First link of an artificial finger, between the knuckle and the middle link. Two fingers of a hand use it: 20 a year.

Datum: the inner pin; lengths run toward the fingertip.

- Inner joint: fork slot 9.7 mm, pin 3 mm held in the fork, range 90°. The fork's stop face for a straight finger lies 4 mm from the pin, tipped 20° to the back.
- Outer joint: pin at 30 mm, 14 mm long. The next link has a 9.2 mm tongue and an end face 4 mm from the pin, tipped 40°; range 90°.
- Each pin carries a return spring, 6 mm across and 5.6 mm long, with 9 mm legs.
- A tendon pulling 40 N runs 4 mm palmward of the pins, through a 3 x 5 mm brass bar at 16 mm.
- A sensor sleeve, 1 mm thick, covers back and flanks, with a 5.5 mm band round the pad. Inside it is 16 mm wide at 3.5 mm and widens evenly to 18.4 mm at 28 mm. Its 2.3 mm hole at 18 mm, 2.5 mm to the back of the pins' line, and its contacts at 12 mm lie on the thumb's side. Its 1.2 mm lead crosses both pins on their axes. Beside the lead lies a bend gauge for each joint, 0.9 x 0.3 mm: the inner joint's slides in this link, and the outer joint's is glued into it from 19 to 23 mm.
- Push: 4 N sideways, 80 mm out.

A tongue at one end and a fork at the other let each link make half of two joints. The tongue is split by the spring's room into two lugs of 1.6 mm. The sideways push loads a lug with 4 x 80 / 7.6 = 42 N; beside the pin there are 6.2 mm², so about 7 MPa. PA12 bears that, and the piece is printed on its side so that the layers run along the finger.

The pin turns in the tongue, reamed to 3.1 mm, and is tight in the fork at 2.95 mm. The sloped end faces are the stops.

A channel of 6 x 8 mm runs right through for tendon and spring legs. The brass bar crosses it in a pocket open at one flank and blind at the other, so it is simply pushed to the floor and glued.

The other flank has the lead's groove, with round rooms where it bends at the outer pin and meets the sleeve's contacts, and a stud for the sleeve. The body is 0.3 mm fuller in the middle, where the sleeve lies.

CAD program (build123d, mm):

```python
"""Root segment."""

import math
from bisect import bisect
from collections import namedtuple
from functools import cache
from itertools import accumulate
from build123d import *

GAP = 0.15                          # between printed pieces that don't move
FAR = 60                            # length of cuts that run right out of a piece
FULL_RANGE, END_RANGE, THUMB_RANGE = 90, 24, 60
END_STOP = 11                       # the end joint stays bent this much when the finger is open
ROOT_SLOPE, MIDDLE_SLOPE, TIP_SLOPE = -20, -40, -35   # lean of each segment's inner end face
FACE_OFFSET = 4                     # pin to the end faces, which are the stops
BACK = 9.5                          # pin to the back of a segment
FULLNESS = 3                        # of a digit's section: 2 would be an ellipse
EDGE_R, PAD_AT_FORK = 1.2, 5
ROOT_SWELL = 0.3                    # a root segment is so much fuller in its middle, where its sleeve lies, and leaner at its ends
PIN_TIGHT = 2.95
PIN_FREE = 3.1
TONGUE_W, TONGUE_R, FORK_W, FORK_R = 9.2, 3.5, 9.7, 5.8
CHANNEL_W, CHANNEL_PALM = 6, 5
TENDON_Y = 4
NOTCH_W, LIP_DOWN, LIP_R = 2, 4.5, 1.5              # in a bent joint the tendon runs through a notch in the fork, over a round lip
BAR_W = 3
BAR_H = 5
BAR_SEAT = 4.5
WIRE_D = 0.6
COIL_R = 2.7
LEG = 9
KNOT_D = 2
LEAD_FLOOR = 6.5
LEAD_GROOVE_W = 2
LEAD_BEND_R, PAD_Z, PAD_ROOM = 6, 12, 4.8           # room for its bend round the pin, and for the solder joints on the film's pad
KNUCKLE_W = 15
FOLD_ROOM = 17.5                                    # the palm is cut away so far under a folded finger
Segment = namedtuple("Segment", "length width pad slope joint bar_z flank")
WIDE, NARROW = 16, 15
MIDDLE_JOINT = (MIDDLE_SLOPE, 0, FULL_RANGE)
END_JOINT = (TIP_SLOPE, END_STOP, END_RANGE)
THUMB_END_JOINT = (TIP_SLOPE, 0, THUMB_RANGE)
SEGMENTS = {
    "Root segment": Segment(30, WIDE, 12.5, ROOT_SLOPE, MIDDLE_JOINT, 16, -1),
    "Long root segment": Segment(32, WIDE, 13.5, ROOT_SLOPE, MIDDLE_JOINT, 18, -1),
    "Short root segment": Segment(25, NARROW, 10, ROOT_SLOPE, MIDDLE_JOINT, 13, -1),
    "Middle segment": Segment(23, WIDE, 13, MIDDLE_SLOPE, END_JOINT, 14, -1),
    "Short middle segment": Segment(22, NARROW, 9.5, MIDDLE_SLOPE, END_JOINT, 13.5, -1),
    "Fingertip": Segment(26, WIDE, 11, TIP_SLOPE, None, 13, None),
    "Long fingertip": Segment(31, WIDE, 13, TIP_SLOPE, None, 18, None),
    "Short fingertip": Segment(25, NARROW, 9, TIP_SLOPE, None, 12, None),
    "Thumb segment": Segment(28, WIDE, 12, ROOT_SLOPE, THUMB_END_JOINT, 15, 1),
    "Thumb tip": Segment(26, WIDE, 11, TIP_SLOPE, None, 13, 1),
}
CUP_W = 28                          # half width of the palm's hollow
SKIN = 1
STUD_NECK = 2.4
STUD_HEAD = (3.6, 0.8)
FLANK_STUD = (-2.5, 18)
ROOT_HEM = (3.5, 11)                                # on the back and the flank: the hem falls back
LAP_LIFT = 1.2
LAP_FROM = 2
UP = (Align.CENTER, Align.CENTER, Align.MIN)


def sin(degrees):
    return math.sin(math.radians(degrees))


def cos(degrees):
    return math.cos(math.radians(degrees))


def tan(degrees):
    return math.tan(math.radians(degrees))


def blend(rows, run, s):
    """The row at s, on curves that pass through the rows (which stand at run) and never overshoot them."""
    def rate(k):
        return [(b - a) / (run[k + 1] - run[k]) for a, b in zip(rows[k], rows[k + 1])]

    def slope(k):
        before, after = rate(max(k - 1, 0)), rate(min(k, len(rows) - 2))
        return [2 * p * q / (p + q) if p * q > 0 else 0 for p, q in zip(before, after)]

    k = min(max(bisect(run, s) - 1, 0), len(rows) - 2)
    h = run[k + 1] - run[k]
    t = (s - run[k]) / h
    return tuple((1 + 2 * t) * (1 - t) ** 2 * a + t * (1 - t) ** 2 * h * p + t * t * (3 - 2 * t) * b + t * t * (t - 1) * h * q
                 for a, b, p, q in zip(rows[k], rows[k + 1], slope(k), slope(k + 1)))


def girth_point(row, angle, grow=0):
    """The point of a row's outline at an angle from the middle of the back toward +x."""
    z, left, right, back, front, mid, n_back, n_front, cup = row
    u, v = sin(angle), -cos(angle)
    n, depth = (n_front, front - mid) if v > 0 else (n_back, mid - back)
    r = (abs(u) ** n + abs(v) ** n) ** (-1 / n)
    x = (left + right) / 2 + ((right - left) / 2 + grow) * r * u
    hollow = cup * math.exp(-(x / CUP_W) ** 2) * max(v, 0) ** 2
    return Vector(x, mid + (depth + grow) * r * v - hollow, z)


def girth(row, grow=0, count=24):
    points = [girth_point(row, 180 + 360 * k / count, grow) for k in range(count)]
    return Wire([Edge.make_spline(points, periodic=True, parameters=list(range(count + 1)))])


@cache
def body(rows, grow=0, count=18):
    """A smooth solid along z through the rows, lofted at even steps; grow swells it all round."""
    run = [0, *accumulate(math.hypot(b[0] - a[0], max(abs(q - p) for p, q in zip(a[1:5], b[1:5]))) for a, b in zip(rows, rows[1:]))]
    return Solid.make_loft([girth(blend(rows, run, run[-1] * k / (count - 1)), grow) for k in range(count)])


def slab(x=(-2 * FAR, 2 * FAR), y=(-2 * FAR, 2 * FAR), z=(-2 * FAR, 3 * FAR)):
    return Solid.make_box(x[1] - x[0], y[1] - y[0], z[1] - z[0], Plane((x[0], y[0], z[0])))


def rod(a, b, d, before=0, beyond=0):
    """A cylinder from a to b, lengthened at either end."""
    a, way = Vector(a), Vector(b) - Vector(a)
    return Solid.make_cylinder(d / 2, way.length + before + beyond, Plane(a - way.normalized() * before, z_dir=way))


def facing(at, way):
    """A place at this point whose z looks that way."""
    return Plane(at, z_dir=way).location


def face_point(lean, along):
    """(y, z) on an end face that leans toward the palm, measured from the foot of the pin."""
    return FACE_OFFSET * sin(lean) + along * cos(lean), FACE_OFFSET * cos(lean) - along * sin(lean)


@cache
def beyond_gable(joint, half_width, reach=25, shelf=False):
    """What lies beyond a fork's two stop faces. Their ridge is rounded, to clear the next segment as it turns."""
    slope, stop, span = joint
    first, last = slope + stop, slope + stop + span
    ridge = face_point(first, FACE_OFFSET * tan(span / 2))
    back, palm = face_point(first, -reach), face_point(last, FOLD_ROOM if shelf else reach)
    with BuildPart() as part:
        with BuildSketch(Plane.YZ) as side:
            Polygon(back, ridge, palm, (FAR, palm[1]), (FAR, FAR), (back[0], FAR), align=None)
            fillet(side.vertices().sort_by_distance((*ridge, 0))[0], FACE_OFFSET + 0.4 / (1 / cos(span / 2) - 1))
        extrude(amount=half_width, both=True)
    return part.part


@cache
def fork_room():
    """Slot for the next tongue, pin hole, the channel for spring leg and tendon, and the tendon's notch."""
    with BuildPart() as part:
        with BuildSketch(Plane.YZ):
            Circle(FORK_R)
        extrude(amount=FORK_W / 2, both=True)
        add(channel(-LEG - 2, FORK_R))
        add(rod((KNUCKLE_W, 0, 0), (-KNUCKLE_W, 0, 0), PIN_TIGHT))
        with BuildSketch(Plane.YZ) as notch:
            Polygon((0, -LEG), (CHANNEL_PALM, -LEG), (CHANNEL_PALM, -LIP_DOWN), (FOLD_ROOM, -LIP_DOWN), (FOLD_ROOM, FORK_R), (0, FORK_R), align=None)
            fillet(notch.vertices().sort_by_distance((CHANNEL_PALM, -LIP_DOWN, 0))[0], LIP_R)
        extrude(amount=NOTCH_W / 2, both=True)
    return part.part


def channel(low, high):
    return slab((-CHANNEL_W / 2, CHANNEL_W / 2), (-COIL_R - WIRE_D / 2, CHANNEL_PALM), (low, high))


@cache
def lead_room(flank, low, high, d):
    """The groove for the skin's lead in a flank, from low to a round room at high."""
    with BuildPart() as part:
        with BuildSketch(Plane.YZ.offset(flank * LEAD_FLOOR)):
            with Locations((0, high)):
                Circle(d / 2)
                Rectangle(LEAD_GROOVE_W, high - low, align=(Align.CENTER, Align.MAX))
        extrude(amount=flank * WIDE / 2)
    return part.part


def is_root(size):
    return size.slope == ROOT_SLOPE


def segment_rows(size):
    half, full = size.width / 2, (0, FULLNESS, FULLNESS, 0)
    if size.joint:
        swell = ROOT_SWELL * is_root(size)
        return ((-7, 0.4 - half, half - 0.4, swell - BACK, size.pad - 5, *full), (size.bar_z - 1, -half - swell, half + swell, -BACK - swell, size.pad, *full),
                (size.length + 7, swell - half, half - swell, swell - BACK, PAD_AT_FORK, *full))
    rows = [(-7, -half, half, -BACK, size.pad, *full), (size.bar_z - 3, -half, half, -BACK, size.pad, *full)]
    nose_z, nose_y = rows[-1][0], -4
    for along, girth_left in ((0.3, 0.96), (0.55, 0.85), (0.75, 0.69), (0.9, 0.49), (0.97, 0.3), (1, 0.1)):
        n = FULLNESS - (FULLNESS - 2) * along
        rows.append((nose_z + along * (size.length - nose_z), -half * girth_left ** 0.8, half * girth_left ** 0.8,
                     nose_y + (-BACK - nose_y) * girth_left ** 0.6, nose_y + (size.pad - nose_y) * girth_left, nose_y * (1 - girth_left), n, n, 0))
    return tuple(rows)


def flare(size):
    """How fast the sleeve of a root segment widens."""
    return LAP_LIFT / (size.length - LAP_FROM - ROOT_HEM[0]) * is_root(size)


def stud_place(size):
    """On the inner face of a segment's sleeve, on the side of the lead."""
    side, (y, z) = size.flank or -1, FLANK_STUD
    return facing((side * (size.width / 2 + flare(size) * (z - ROOT_HEM[0])), y, z), (side, 0, -flare(size)))


@cache
def stud(skin, root):
    """Reaches so far under the inner face of a skin of this thickness."""
    with BuildPart() as part:
        with Locations((0, 0, skin + GAP)):
            Cylinder(STUD_HEAD[0] / 2, STUD_HEAD[1], align=UP)
        fillet(part.faces().sort_by(Axis.Z)[-1].edges(), STUD_HEAD[1] - 0.1)
        add(rod((0, 0, -root), (0, 0, skin + GAP), STUD_NECK))
    return part.part


size = SEGMENTS["Root segment"]

inner_face = Plane((0, *face_point(size.slope, 0)), x_dir=(1, 0, 0), z_dir=(0, sin(size.slope), cos(size.slope)))
with BuildPart() as part:
    add(body(segment_rows(size), count=7 if size.joint else 16))
    split(bisect_by=inner_face)
    if size.joint:
        add(Pos(Z=size.length) * beyond_gable(size.joint, size.width), mode=Mode.SUBTRACT)
    ends = [face for face in part.faces() if face.geom_type != GeomType.BSPLINE and face.area > 10]
    fillet([edge for face in ends for edge in face.edges() if edge.geom_type == GeomType.BSPLINE], EDGE_R)
    with BuildSketch(Plane.YZ):
        Circle(TONGUE_R)
        Rectangle(2 * TONGUE_R, FACE_OFFSET + 1, rotation=-size.slope, align=(Align.CENTER, Align.MIN))
    extrude(amount=TONGUE_W / 2, both=True)
    add(rod((-TONGUE_W, 0, 0), (TONGUE_W, 0, 0), PIN_FREE), mode=Mode.SUBTRACT)
    spring_room = slab((-CHANNEL_W / 2, CHANNEL_W / 2), (-FORK_R, FORK_R), (-FORK_R, FORK_R))
    add(spring_room.split(inner_face, Keep.BOTTOM), mode=Mode.SUBTRACT)
    add(channel(-FORK_R, size.length if size.joint else size.bar_z), mode=Mode.SUBTRACT)
    if size.joint:
        add(Pos(Z=size.length) * fork_room(), mode=Mode.SUBTRACT)
    else:  # the tendon is fed in through the pad; its ferrule and knot lie in this hole
        add(rod((0, TENDON_Y, size.bar_z), (0, TENDON_Y, size.length), KNOT_D + 1), mode=Mode.SUBTRACT)
    with Locations((-BAR_SEAT, TENDON_Y, size.bar_z)):
        Box(size.width, BAR_W + GAP, BAR_H + GAP, align=(Align.MIN, Align.CENTER, Align.CENTER), mode=Mode.SUBTRACT)
    if size.flank:
        add(lead_room(size.flank, 0, PAD_Z, PAD_ROOM), mode=Mode.SUBTRACT)
    if is_root(size):
        add(lead_room(size.flank, PAD_Z, size.length, 2 * LEAD_BEND_R), mode=Mode.SUBTRACT)
    add(stud_place(size) * stud(SKIN, 2.5))

result = part.part
```
